- Job: the side wall of a desktop robot's base, between its bottom plate and its lid. It carries the arm's load and encloses the electronics.
- Datum: column axis, bench at z = 0, x towards the flat tail.
- Plate top at z = 8, lid underside at z = 48.5. Both are D-shaped: 61 mm radius, with a tail at x = 88.
- Six M4 screws run from plate to lid at (-48, ±27.8), (10, ±55.5) and (74, ±55.5).
- Ø4 dowels at (66, ±55.5) in both joints: they stand 3 mm proud of the plate, and reach 3 mm into the lid.
- A 2.5 mm panel closes the tail, flush with x = 88. Its M2.5 screws are at y = ±55.5, z = 15.25 and 41.25. Its sockets need 96 mm of clear width.
- Inside: a 60 x 96 mm board centred at x = 8.
- Load: 95 N m of overturning moment.
- Dry classroom; 300 a year.

The wall has to pass 95 N m between plate and lid and still leave the tail open. I mill it from a 6061 block and paint it. A bent strip would be cheaper, but it has no metal for the screws and dowels.

The wall is 5 mm thick and swells to round posts of 6 mm radius at the four front screws. At the tail, two posts 25 mm long and 11.5 mm wide each take a screw, the dowels and the panel's threads, and leave 99 mm clear between them. Inner corners have a 7.5 mm radius, so a stout cutter can go down the full 40.5 mm.

At the bottom, one dowel sits in a round hole and the other in a slot 1 mm longer than itself that points at the first. Their spacing then needs no tight tolerance. The wall ends at x = 85.5, so the panel comes flush. The panel's four threads are drilled from the tail in a jig.

CAD program (OpenSCAD, mm):

```openscad
// Base wall.

$fn = 96;

eps = 0.1;
FIT = 0.04;
LEAD = 0.3;
SLOT_SLACK = 1;              // a dowel that only clocks a piece stands in a slot so much longer than itself
PITCH = 0.45;                // M2.5
CLEARANCE = 4.5;             // M4
BASE_R = 61;
TAIL_X = 88;
PLATE_T = 8;
LID_Z = 48.5;
BASE_SEAM = 0.4;
BASE_WALL_T = 5;
POST_R = 6;
PANEL_T = 2.5;
POST_Y = BASE_R - 5.5;
TAIL_POST_L = 25;
ROOM_CORNER_R = 7.5;
BASE_DOWEL_X = 66;
PANEL_SCREW_Z = 13;

function polar(r, angle) = [r * cos(angle), r * sin(angle)];

POSTS = [
    polar(POST_Y, 150), polar(POST_Y, 210),
    for (x = [10, 74], side = [1, -1]) [x, side * POST_Y]
];
BASE_DOWELS = [[BASE_DOWEL_X, POST_Y], [BASE_DOWEL_X, -POST_Y]];
WALL_END = TAIL_X - PANEL_T;
PANEL_Z = (PLATE_T + LID_Z) / 2;
PANEL_SCREWS = [for (side = [1, -1], up = [1, -1]) [side * POST_Y, up * PANEL_SCREW_Z]];
BASE_DOWEL_D = 4;
BASE_DOWEL_DEPTH = 5;

// Blind hole along +z from the origin, with a narrower core and a drill point.
module blind_hole(d, depth, core, core_depth, mouth) {
    rotate_extrude()
        polygon([
            [0, -eps],
            [mouth / 2 + eps, -eps],
            [d / 2, (mouth - d) / 2],
            [d / 2, depth],
            [core / 2, depth],
            [core / 2, core_depth],
            [0, core_depth + core / 2 * tan(31)]
        ]);
}

module dowel_hole() {
    d = BASE_DOWEL_D;
    blind_hole(d, BASE_DOWEL_DEPTH, d - 0.2, BASE_DOWEL_DEPTH + 0.6, d + 2 * LEAD);
}

module panel_screw_hole() {
    d = 2.5;
    depth = 4.5;
    blind_hole(d, depth, d - PITCH, depth + 2 * PITCH, d);
}

// A slot with a lead-in, sunk upwards from the origin and long in y.
// It points at the dowel or pilot that centres the piece, so that their distance is free
module dowel_slot(d, depth) {
    r = (d + FIT) / 2;
    reach = (d + SLOT_SLACK) / 2 - r;
    hull()
        for (side = [1, -1])
            translate([0, side * reach, -eps])
                cylinder(r = r, h = depth + eps);
    hull()
        for (side = [1, -1])
            translate([0, side * reach, -eps])
                cylinder(r1 = r + LEAD + eps, r2 = r, h = LEAD + eps);
}

module d_outline(r, tail) {
    circle(r, $fn = 360);
    translate([0, -r])
        square([tail, 2 * r]);
}

// The inside of the base, round the posts that its screws pass through
module base_room(tail) {
    offset(r = ROOM_CORNER_R)
        offset(delta = -ROOM_CORNER_R)
            difference() {
                d_outline(BASE_R - BASE_WALL_T, tail);
                for (i = [0 : 3])
                    translate(POSTS[i])
                        circle(POST_R);
                for (side = [1, -1])
                    translate([WALL_END, side * BASE_R])
                        offset(r = 4)
                            square([2 * TAIL_POST_L - 8, 2 * (BASE_R - POST_Y + POST_R) - 8], center = true);
            }
}

module wall_blank() {
    hull() {
        translate([0, 0, PLATE_T])
            linear_extrude(LID_Z - PLATE_T)
                d_outline(BASE_R - BASE_SEAM, WALL_END - BASE_SEAM);
        translate([0, 0, PLATE_T + BASE_SEAM])
            linear_extrude(LID_Z - PLATE_T - 2 * BASE_SEAM)
                d_outline(BASE_R, WALL_END);
    }
}

difference() {
    wall_blank();

    linear_extrude(LID_Z + eps)
        base_room(TAIL_X + 10);

    translate([BASE_DOWELS[1].x, BASE_DOWELS[1].y, PLATE_T])
        dowel_slot(BASE_DOWEL_D, BASE_DOWEL_DEPTH);

    // base screws
    for (p = POSTS)
        translate([p.x, p.y, PLATE_T - eps])
            cylinder(d = CLEARANCE, h = LID_Z - PLATE_T + 2 * eps);

    // lid dowels
    for (p = BASE_DOWELS)
        translate([p.x, p.y, LID_Z])
            rotate([180, 0, 0])
                dowel_hole();

    // plate dowel
    translate([BASE_DOWELS[0].x, BASE_DOWELS[0].y, PLATE_T])
        dowel_hole();

    // panel screws
    for (p = PANEL_SCREWS)
        translate([WALL_END, p[0], PANEL_Z + p[1]])
            rotate([0, -90, 0])
                panel_screw_hole();
}
```
